- One of two posts that carry a tilting camera on a robot car; this one holds the servo. 3,000 a year.
- Datum: the top of the base plate, at the post's middle.
- The base is 3 mm thick, with two slots of 7.3 x 3.3 mm, ±10 mm along the car. Midway between them is a 3.4 mm hole, countersunk from below for an M3 x 10 screw.
- The tilt axis lies 35.5 mm up and points across the car.
- The 9 g servo has a body of 22.8 x 12.2 mm, longest side upright, with its middle 5.3 mm below the axis. Its ears lie on the post's outer face, with 2 mm screws 27.8 mm apart.
- A hand may push the camera rearward with 20 N, 40.5 mm above the base; half comes here.
- The depot must be able to replace it with hand tools.
- No budget for a mould.

The push runs along the car, so a flat plate standing in that direction takes it edge-on. In 3 mm acrylic, laser-cut without a tool, the stress beside the servo is only about 1 MPa.

A foot 35 mm long, which its rounded corners leave flat to 16 mm either side of the screw, keeps the pull on the fixing low: 10 x 40.5 / 16 = 25 N. Two tabs, 7 mm wide, stand in the base's slots. Between them a T-slot holds an M3 nut 2.6 mm above the edge, and the screw from below draws the post down. The slot is 7.7 mm deep and so clears the screw's tip. The corners beside the nut are rounded, since acrylic cracks from sharp ones.

The servo's window is 23.1 x 12.7 mm, centred 30.2 mm up. Its screw holes are only 2.2 mm, because the web between hole and window is just 1.25 mm.

The post is 54.5 mm high. It is weak against a push from the side.

CAD program (CadQuery, mm):

```python
"""Servo upright, drawn lying flat: x runs along the car, y points up from the base plate's top, and the outer face is at z = 3."""

import cadquery as cq

SHEET = 3
CUT_PLAY = 0.3  # outlasts the beam's and the sheet's scatter
M3_CUT = 3.4
M2_HOLE = 2.2
NUT_SLOT, NUT_SEAT, T_SLOT_DEPTH = (5.5 + CUT_PLAY, 2.4 + CUT_PLAY), 2.6, 7.7  # ISO 4032 M3
NUT_RELIEF = 0.5  # rounds the corners beside a nut's seat
PILLAR_L = 40
LOWER_Z = 15.5
LOWER_TOP = LOWER_Z + SHEET
UPPER_Z = LOWER_TOP + PILLAR_L
UPPER_TOP = UPPER_Z + SHEET
TOWER_L = 35
BASE_TOP = UPPER_TOP + SHEET
UPRIGHT_H, UPRIGHT_TAB, UPRIGHT_TAB_X = 54.5, 7, 10
TILT_Z = 100
SERVO_L = 22.8
SERVO_W = 12.2
SERVO_PITCH = 27.8
SERVO_MID = -5.3
SERVO_WINDOW = (SERVO_L + CUT_PLAY, SERVO_W + 0.5)


def t_slot():
    """Room for an M3 screw and its nut, from an edge on y = 0 toward +y."""
    screw = cq.Workplane("XY").rect(M3_CUT, T_SLOT_DEPTH, centered=(True, False)).extrude(SHEET)
    nut = (
        cq.Workplane("XY", origin=(0, NUT_SEAT, 0))
        .rect(*NUT_SLOT, centered=(True, False))
        .extrude(SHEET)
    )
    relief = (
        cq.Workplane("XY", origin=(0, NUT_SEAT + NUT_RELIEF, 0))
        .slot2D(NUT_SLOT[0] + 2 * NUT_RELIEF, 2 * NUT_RELIEF)
        .extrude(SHEET)
    )
    return screw.union(nut).union(relief)


def upright_blank():
    tabs = (
        cq.Workplane("XY")
        .rarray(2 * UPRIGHT_TAB_X, 1, 2, 1)
        .rect(UPRIGHT_TAB, 2 * (SHEET - CUT_PLAY))
        .extrude(SHEET)
        .edges("|Z")
        .fillet(0.5)
    )
    return (
        cq.Workplane("XY")
        .box(TOWER_L, UPRIGHT_H, SHEET, centered=(True, False, False))
        .edges("|Z and <Y")
        .fillet(1.5)
        .edges("|Z and >Y")
        .fillet(4)
        .union(tabs)
        .cut(t_slot())
    )


servo_cuts = (
    cq.Workplane("XY", origin=(0, TILT_Z - BASE_TOP + SERVO_MID, 0))
    .rect(SERVO_WINDOW[1], SERVO_WINDOW[0])
    .extrude(SHEET)
    .union(
        cq.Workplane("XY", origin=(0, TILT_Z - BASE_TOP + SERVO_MID, 0))
        .rarray(1, SERVO_PITCH, 1, 2)
        .circle(M2_HOLE / 2)
        .extrude(SHEET)
    )
)

upright = upright_blank().cut(servo_cuts)

result = upright
```
